The lead post of a battery cell slides up through the lid as the plates grow, and needs a smooth skin that carries its seals. Heights are from the lid's top. The post's stem is 26 mm across from -80 to 10 mm, with four ring grooves 1 mm deep and a wider one, also 1 mm deep, from -31 to -16 mm. Below the stem it is 32.5 mm, and a mould must later lift off over that width. The lid's sleeve has a bore of 32.4 mm at -3 mm, opening to 32.9 mm at -34 mm with a short lead-in. Above -3 mm the hole narrows to between 29.6 and 29.4 mm. Two O-rings, 27 x 3.5 mm, seal in the sleeve. The post may start 2 mm high or low and must stop 12 mm above nominal. Splashes of sulfuric acid wet the lower end. Quantity: 40,000 a year.

PP stands the acid and slides well. Moulded straight over the post, it fills the ring grooves, which lock it in place and lengthen the way for creeping acid.

The body is 32 mm across: narrower than the post's foot, so the later mould clears it, and 0.2 mm a side inside the tightest part of the sleeve. At -15 mm it steps in to a 29 mm neck. That step meets the narrow part of the hole at -3 mm, after exactly 12 mm.

The O-ring grooves are 27.1 mm across and 4.5 mm wide, at -27 and -20 mm. They squeeze the rings 18 to 23% with the post central. At full travel the upper ring is at -8 mm, still in the sleeve. Both grooves lie over the post's wide groove, which leaves 1.55 mm of plastic beneath them.

The mould parts along the post, so its seam would cross the seals. The grooves are therefore turned after moulding.

CAD program (CadQuery, mm):

```python
"""Jacket. The two glands are turned, so that no parting line runs under an O-ring."""

import math

import cadquery as cq

LID_Z = 646
DECK = 3
SHOULDER_D, SHOULDER_Z = 30, 566
STEM_D, SLOPE = 26, 0.5
JACKET_D = 32
NECK_D, JACKET_TOP_Z = 29, 656
KEYS_Z, KEY_D, KEY_W, KEY_FLANK = (580, 590, 600, 610), 24, 4, 20  # ring grooves against creeping acid
SEALS_Z = (619, 626)
SEAL_CORD = 3.5
GLAND_D = 27.1
GLAND_W = 4.5
GROWTH = 10
CURB_BORE = 29.6
POLE_PLAY = 2  # a pole may stand so much high or low in the lid
TRAVEL = GROWTH + POLE_PLAY
STEP_Z = LID_Z - DECK - TRAVEL


def ring(bore, outside, thick):
    return cq.Workplane("XY").circle(outside / 2).circle(bore / 2).extrude(thick)


def jacket_blank():
    """Moulded into the post's grooves; a step under its neck, and a lead-in on top."""
    grooves = [*((z, KEY_W) for z in KEYS_Z),
               (sum(SEALS_Z) / 2, SEALS_Z[1] - SEALS_Z[0] + GLAND_W + KEY_W)]
    flank = (STEM_D - KEY_D) / 2 * math.tan(math.radians(KEY_FLANK))
    bore = [(STEM_D / 2, SHOULDER_Z + SLOPE)]
    for z, width in grooves:
        bore += [(STEM_D / 2, z - width / 2), (KEY_D / 2, z - width / 2 + flank),
                 (KEY_D / 2, z + width / 2 - flank), (STEM_D / 2, z + width / 2)]
    outside = [(STEM_D / 2, JACKET_TOP_Z), (NECK_D / 2 - SLOPE, JACKET_TOP_Z - SLOPE / 4),
               (NECK_D / 2, JACKET_TOP_Z - SEAL_CORD), (NECK_D / 2, STEP_Z + SLOPE),
               (CURB_BORE / 2, STEP_Z), (JACKET_D / 2, STEP_Z - SLOPE / 4),
               (JACKET_D / 2, SHOULDER_Z + SLOPE), (SHOULDER_D / 2, SHOULDER_Z)]
    return (
        cq.Workplane("XZ", origin=(0, 0, -LID_Z))
        .polyline(bore + outside)
        .close()
        .revolve(360, (0, 0, 0), (0, 1, 0))
    )


jacket = jacket_blank()
for z in SEALS_Z:
    jacket = jacket.cut(ring(GLAND_D, 2 * JACKET_D, GLAND_W).translate((0, 0, z - LID_Z - GLAND_W / 2)))

result = jacket
```
